The water turbine of a pool cleaner turns at about 420 rpm on a 6.35 mm stainless shaft and also drives a slow timing gear train. Its hollow hub ends in a hexagonal hole, 10 mm across flats and narrowing by 0.6° a side, and has no bearing of its own at that end. We need the part that closes this end, carries it on the shaft and drives the first timing gear: module 1, 37 teeth, profile shift −0.3, 20° pressure angle, 24.5 mm from the shaft, lying 9 to 13.5 mm beyond the hub's end face. The next gear on the shaft starts at 15 mm. The radial load is about 6 N, or 12 N at peak torque, and the tooth load very small. Everything runs in pool water with fine sand, without grease. 30,000 a year.

At module 1 and 24.5 mm between centres, a 37-tooth wheel leaves 12 teeth for the pinion. So few would be undercut at 20°, so they get a profile shift of +0.3, which the wheel's −0.3 balances.

One acetal moulding does all three jobs. A hexagon 8 mm long and 0.06 larger than its hole is pressed into the hub and turns with it; its end is chamfered to start the press. The teeth run from the hub's face to 14.8 mm, 0.2 short of the next gear. The bore is 6.55 mm, which gives the shaft 0.2 of play for water and grit, and about 1.5 mm or more of wall remains around it.

The mould parts at the step between teeth and hexagon. Two core pins meet there, so the bore is narrowest at that plane and widens slightly toward both ends.

The model, in build123d:

```python
"""Turbine pinion. The hub's second bearing; it drives the reduction gears.

Z runs along the shaft, out of the hub, whose end face lies at Z = 28 (LAND_X).
"""

import math
from collections import namedtuple
from build123d import *

DRAFT = 0.6
Teeth = namedtuple("Teeth", "module count shift backlash dedendum", defaults=(0.1, 1.25))
SLOW_PINION = Teeth(1, 12, 0.3)
PRESSURE_ANGLE, ADDENDUM, TOOTH_DRAFT = 20, 1, 0.5
GEAR_W = 8
SLOW_X = 37
SLOW_STEP = 6
BORE_D = 6.55
SHAFT_CHAMFER = 0.5
LAND_X = 28
PLUG_AF, PLUG_L = 10, 8  # the hexagon on the pinion that closes the hollow hub
SEAT_PRESS = 0.06  # interference of the hexagon in the hub's hole, across flats
PLAN = Plane.XY
FRONT = Plane.XZ
ADD = Mode.ADD
CUT = Mode.SUBTRACT
SIDES = (-1, 1)
Via = namedtuple("Via", "u v")


def polar(r, angle, centre=(0, 0)):
    return centre[0] + r * math.cos(math.radians(angle)), centre[1] + r * math.sin(math.radians(angle))


def lean(length, angle=DRAFT):
    return length * math.tan(math.radians(angle))


def outline(*points):
    """A closed sketch. A Via point bends its edge into an arc; a third number rounds that corner."""
    edges = []
    for k, start in enumerate(points):
        after, next_after = points[(k + 1) % len(points)], points[(k + 2) % len(points)]
        if isinstance(after, Via):
            edges.append(Edge.make_three_point_arc(start[:2], tuple(after), next_after[:2]))
        elif not isinstance(start, Via):
            edges.append(Edge.make_line(start[:2], after[:2]))
    with BuildSketch() as sketch:
        add(Face(Wire(edges)))
        for corner in (p for p in points if len(p) == 3):
            fillet(sketch.vertices().sort_by_distance((*corner[:2], 0))[0], corner[2])
    return sketch.sketch


def drafted(sketch, plane, start, end, angle=DRAFT):
    """The sketch extruded from start to end along the plane's normal; its sides lean in by the draft angle."""
    solids = []
    for face in sketch.faces():
        solid = Solid.extrude(face, (0, 0, abs(end - start)))
        if angle:
            solid = solid.draft([f for f in solid.faces() if abs(f.normal_at().Z) < 0.5], Plane.XY, angle)
        solids.append((solid if end > start else solid.mirror(Plane.XY)).moved(plane.offset(start).location))
    return Compound(solids)


def pad(sketch, plane, start, end, mode=ADD, angle=DRAFT):
    add(drafted(sketch, plane, start, end, angle), mode=mode)


def turned(*points, plane=PLAN, mode=ADD):
    """Revolves a half section, given as (radius, height), about the plane's normal."""
    revolve(plane.location * FRONT.location * outline(*points), Axis(plane.origin, plane.z_dir), mode=mode)


def gear_outline(teeth, phase=0, thinner=0.0, internal=False, root_radius=0.0):
    """Involute teeth, one of them at the phase angle. Internal: the room inside a ring gear, with a gap at that angle."""
    m, count, shift, backlash, dedendum = teeth
    alpha, pitch_r = math.radians(PRESSURE_ANGLE), m * count / 2
    base_r = pitch_r * math.cos(alpha)
    out, inward, play = (dedendum, ADDENDUM, -backlash) if internal else (ADDENDUM, dedendum, backlash)
    tip, root = pitch_r + m * (shift + out) - thinner, pitch_r + m * (shift - inward) - thinner
    thickness = m * (math.pi / 2 + 2 * shift * math.tan(alpha) - play) - 2 * thinner

    def half(r):
        at = math.acos(min(base_r / r, 1))
        return math.degrees(thickness / 2 / pitch_r + math.tan(alpha) - alpha - math.tan(at) + at)

    foot = base_r if base_r > root + 0.3 else root
    middle = (foot + tip) / 2
    points = []
    for k in range(count):
        for way in SIDES:
            at = lambda r: polar(r, phase + 360 * k / count + way * half(r))
            corner = (*at(root), root_radius) if root_radius else at(root)
            flank = [corner] * (foot > root) + [at(foot), Via(*at(middle)), at(tip)]
            points += flank[::-way]
    return outline(*points)


def toothed(teeth, start, end, phase=0, internal=False):
    """Long teeth with draft, from their thick start to their slim end; their size holds at GEAR_W from the end."""
    length = abs(end - start)
    spare = lean(max(length - GEAR_W, 0), TOOTH_DRAFT)
    if internal:
        return drafted(gear_outline(teeth, phase, spare - lean(length, TOOTH_DRAFT), True), PLAN, end, start, TOOTH_DRAFT)
    return drafted(gear_outline(teeth, phase, -spare), PLAN, start, end, TOOTH_DRAFT)


def moulded_bore(start, waist, end, d=BORE_D):
    """A bore whose two core pins meet at its waist."""
    turned((0, start), (d / 2 + lean(waist - start), start), (d / 2, waist), (d / 2 + lean(end - waist), end), (0, end), mode=CUT)


def hexagon(across_flats):
    return outline(*[polar(across_flats / math.sqrt(3), 60 * k) for k in range(6)])


end = SLOW_X + SLOW_STEP - 0.2
with BuildPart() as part:
    add(toothed(SLOW_PINION, LAND_X, end))
    pad(hexagon(PLUG_AF + SEAT_PRESS), PLAN, LAND_X, LAND_X - PLUG_L)
    chamfer(part.faces().sort_by(Axis.Z)[0].edges(), SHAFT_CHAMFER)
    moulded_bore(LAND_X - PLUG_L, LAND_X, end)

result = part.part
```
